The encoder of a servo motor sits under a metal cover. This part keeps oil mist and water jets (IP65) out of the joint between cover and rear bracket. Positions are from the motor axis.

- The two flat faces close to 1.0 mm apart. A round metal step on the bracket, 70.2 mm in diameter, sets that distance and must touch the cover bare.
- The cover's face is 79 mm square, with each corner cut away to 24.7 mm from the axis both ways (inner radius 5.5 mm). The bracket's face is 79.4 mm across.
- The cover's cavity opens to 37.3 mm from the axis in the middle of the flats.
- Screw pockets in the bracket come in to 36.9 mm from the axis near the corners.
- Four M3 screws pass through at (21.2, 35.7) mm and every 90° from there. Together they press with about 5 kN.
- About 95 °C in service.
- 60,000 a year.

The metal step fixes the gap, so thickness alone sets the squeeze. A 1.2 mm sheet closed to 1.0 mm is squeezed 17%, enough to follow machined faces. Common sheet varies by about 0.2 mm, which could leave no squeeze at all, so this one must be ordered to ±0.1 mm, which gives 9 to 23%. NBR of 50 Shore A is soft enough for this and stands the oil mist.

The bore is 70.6 mm, which leaves 0.2 mm round the step, so the sheet drops over it and does not lie on the metal stop. From there the ring runs out to the cover's own outline. That gives 1.6 mm of sealing width beside the bracket's pockets, the narrowest place, and 2.2 mm outside the cavity at the flats.

The area is about 1,430 mm². Even at 2 MPa it pushes back with only 2.9 kN, against the screws' 5 kN, so the cover still reaches its stop. Four 3.4 mm holes pass the screws. These go in last, through the cover; until then the step keeps the gasket centred, and its holes are lined up by hand with the bracket's threads. A flat shape with one thickness is cut from sheet in one stroke of a steel-rule die.

The model, in FreeCAD:

```python
"""Cover gasket."""

import FreeCAD as App
import Part
from FreeCAD import Vector

GASKET_T = 1.2
COVER_ACROSS = 79
COVER_FLAT = 49.4
COVER_EDGE = 2
COVER_CHANNEL_R = 5.5
CORNER_X, CORNER_Y = 21.2, 35.7
COVER_HOLE = 3.4
GASKET_BORE = 70.6


def pinwheel(x, y):
    return [(x, y), (-y, x), (-x, -y), (y, -x)]


COVER_SCREWS = pinwheel(CORNER_X, CORNER_Y)


def prism(corners, height):
    """A prism through corners; a third number rounds its corner."""
    points = [Vector(x, y, 0) for x, y, _ in corners]
    solid = Part.Face(Part.makePolygon(points + points[:1])).extrude(Vector(0, 0, height))
    for radius in sorted({c[2] for c in corners}):
        middles = [Vector(x, y, height / 2) for x, y, r in corners if r == radius]
        edges = [e for e in solid.Edges if any((e.CenterOfMass - m).Length < 0.001 for m in middles)]
        solid = solid.makeFillet(radius, edges)
    return solid


def quartered(corners):
    """Corners of one quarter, repeated round the axis."""
    return [(*pinwheel(*c[:2])[k], *c[2:]) for k in range(4) for c in corners]


def housing_corners(across, flat, edge, channel):
    """The housing's outline: a square with a channel along each corner."""
    return quartered([(across / 2, flat / 2, edge), (flat / 2, flat / 2, channel), (flat / 2, across / 2, edge)])


gasket = prism(housing_corners(COVER_ACROSS, COVER_FLAT, COVER_EDGE, COVER_CHANNEL_R), GASKET_T)
gasket = gasket.cut(Part.makeCylinder(GASKET_BORE / 2, GASKET_T + 2, Vector(0, 0, -1)))
for x, y in COVER_SCREWS:
    gasket = gasket.cut(Part.makeCylinder(COVER_HOLE / 2, GASKET_T + 2, Vector(x, y, -1)))

result = gasket
Part.show(result)
```
